- Job: a diver's finger swings this lever on the outside of a camera housing to switch the camera on or off.
- Datum: the shaft's axis, with heights from the housing's flat seat.
- Shaft: 5.95 mm, with a flat 2.2 mm from the axis between heights 5.7 and 11, where the shaft ends. The end is tapped M2.5.
- Positions: when off, the flat faces up and the lever points 25° forward of up. When on, it points 25° rearward.
- A spring washer of 10 mm outside diameter presses on the lever at height 5.7 with 40 N.
- Stops: two 4 mm pins, 13 mm high, centred 10.0 mm above the axis and 12.9 mm to each side.
- Neighbour: a 19 mm round button body, centred 26 mm below and 10 mm behind the axis.
- Turning takes up to 100 N·mm. The finger should need 8 N at most, and may push on with 20 N against a stop.
- Salt water, sun, gloves.
- 1,500 a year.

The lever needs reach for the finger and straight sides for the pins. It is injection moulded in ASA, which stands sun and sea water and forms the shaft's socket without machining.

In plan it is a teardrop: a 9 mm radius round the shaft, tapering to an 8 mm tip that ends 20 mm out. A finger 16 mm out needs 100/16 = 6.3 N. The tail reaches only 10 mm from the axis, clear of the button.

Each flank lies against its pin about 12 mm along from the axis. A 20 N push then loads the pin with 20 × 16/12 = 27 N and does not twist the shaft further.

The underside is hollow, with 1.7 mm walls and a 2 mm roof, so it cools evenly. An 11 mm boss covers the washer. Its D-shaped socket is turned 25° to the lever's centre line, which gives the two positions. A 2.7 mm hole passes the M2.5 screw. The sides have 1° of draft, and the top edge is rounded 1 mm for gloves.

The model, in CadQuery:

```python
"""Power lever."""

import math

import cadquery as cq

SHAFT_D = 6
SHAFT_ENDS = (-20.5, 11)
SHAFT_SHOULDERS = (-17.8, 5.7)
SHAFT_FLAT = 2.2
POWER_ANGLE = 50
POWER_LEVER_L = 16
LEVER_OUTLINE = [(-10, -11.5), (POWER_LEVER_L + 4, -4), (POWER_LEVER_L + 4, 4), (-10, 11.5)], [9, 4, 4, 9]


def side_view(z, corners, radii, inset=0):
    """Rounded outline, symmetric about the X axis, moved inward by inset."""
    (x0, y0), (x1, y1) = corners[:2]
    r0, r1 = radii[:2]
    a = math.atan2(y1 - y0, x1 - x0)
    sin, cos, diag = math.sin(a), math.cos(a), math.sqrt(0.5)

    # centres of the lower corner arcs
    cx0, cy0 = x0 + r0, y0 + r0 * math.tan(a) + r0 / cos
    cx1, cy1 = x1 - r1, y1 - r1 * math.tan(a) + r1 / cos
    r0, r1 = r0 - inset, r1 - inset

    # the two large arcs meet on the X axis
    tip = (cx0 - math.sqrt(r0**2 - cy0**2), 0)
    mid0 = (cx0 - r0 * diag, cy0 - r0 * diag)
    end0 = (cx0 + r0 * sin, cy0 - r0 * cos)
    start1 = (cx1 + r1 * sin, cy1 - r1 * cos)
    mid1 = (cx1 + r1 * diag, cy1 - r1 * diag)
    end1 = (cx1 + r1, cy1)

    def upper(p):
        return (p[0], -p[1])

    return (
        cq.Workplane("XY", origin=(0, 0, z))
        .moveTo(*tip)
        .threePointArc(mid0, end0)
        .lineTo(*start1)
        .threePointArc(mid1, end1)
        .lineTo(*upper(end1))
        .threePointArc(upper(mid1), upper(start1))
        .lineTo(*upper(end0))
        .threePointArc(upper(mid0), tip)
        .close()
    )


def d_socket(z, depth):
    plane = cq.Workplane("XY", origin=(0, 0, z))
    flat = plane.center(SHAFT_FLAT + 2.03, 0).rect(4, SHAFT_D).extrude(depth)
    return plane.circle(SHAFT_D / 2 + 0.03).extrude(depth).cut(flat)


low, ceiling = SHAFT_SHOULDERS[1], SHAFT_ENDS[1]

# the boss around the shaft widens upward, the pocket's outer wall narrows
boss = cq.Workplane("XY", origin=(0, 0, low)).circle(5.5).extrude(ceiling - low, taper=-1)
pocket = side_view(low, *LEVER_OUTLINE, inset=1.7).extrude(ceiling - low, taper=1).cut(boss)
socket = d_socket(low, ceiling - low).rotate((0, 0, 0), (0, 0, 1), POWER_ANGLE / 2)

result = (
    side_view(low, *LEVER_OUTLINE)
    .extrude(ceiling + 2 - low, taper=1)
    .faces(">Z")
    .edges()
    .fillet(1)
    .cut(pocket)
    .cut(socket)
    .cut(cq.Workplane("XY").circle(1.35).extrude(ceiling + 3))
)
```
